A robot arm's cast foot is open underneath for wiring. This part closes the opening before the foot is bolted to a flat plate.

Sizes run upward from the foot's underside:
- The opening is Ø124. Below it is a recess of Ø147, 5 mm deep.
- The recess floor has six M3 threads, 6 mm deep, evenly spaced on Ø138.
- A foam seal lies inside the thread circle, between Ø124 and Ø132, in a rebate 1 mm deep in the recess floor. It is 1.5 mm thick when free, and must be held evenly pressed.
- Nothing may stand below the foot's underside.
- The seal must keep out water jets (IP66). The lid carries no other load.
- 500 a year.

The lid only has to stay flat against a soft seal, so a plain disc will do. I laser-cut it from 5052 sheet, which resists corrosion and needs no tooling.

The 5 mm recess sets the thickness. An M3 cap head takes 3 mm, leaving at most 2 mm for the lid. Sheet of 1.52 mm keeps the heads 0.48 mm inside the foot. An M3 × 6 screw then engages 4.5 mm of thread.

The disc is Ø146, which leaves 0.5 mm all round in the recess. Six 3.4 mm holes on Ø138 match the threads. They lie outside the seal, so water at a screw does not reach the wiring. There are no bends or ribs.

CAD program (OpenSCAD, mm):

```openscad
// Foot lid. Closes the foot from below. z = 0 is the lid's underside, 3.48 above the foot's

$fn = 96;

CLEAR_3 = 3.4;
LID_D = 146;
LID_T = 1.52;
LID_PCD = 138;
LID_HOLES = 6;

module circle_of(pcd, count) {
    for (i = [0 : count - 1])
        rotate(180 / count + 360 * i / count)
            translate([pcd / 2, 0])
                children();
}

linear_extrude(LID_T)
    difference() {
        circle(d = LID_D, $fn = 360);
        circle_of(LID_PCD, LID_HOLES)
            circle(d = CLEAR_3);
    }
```
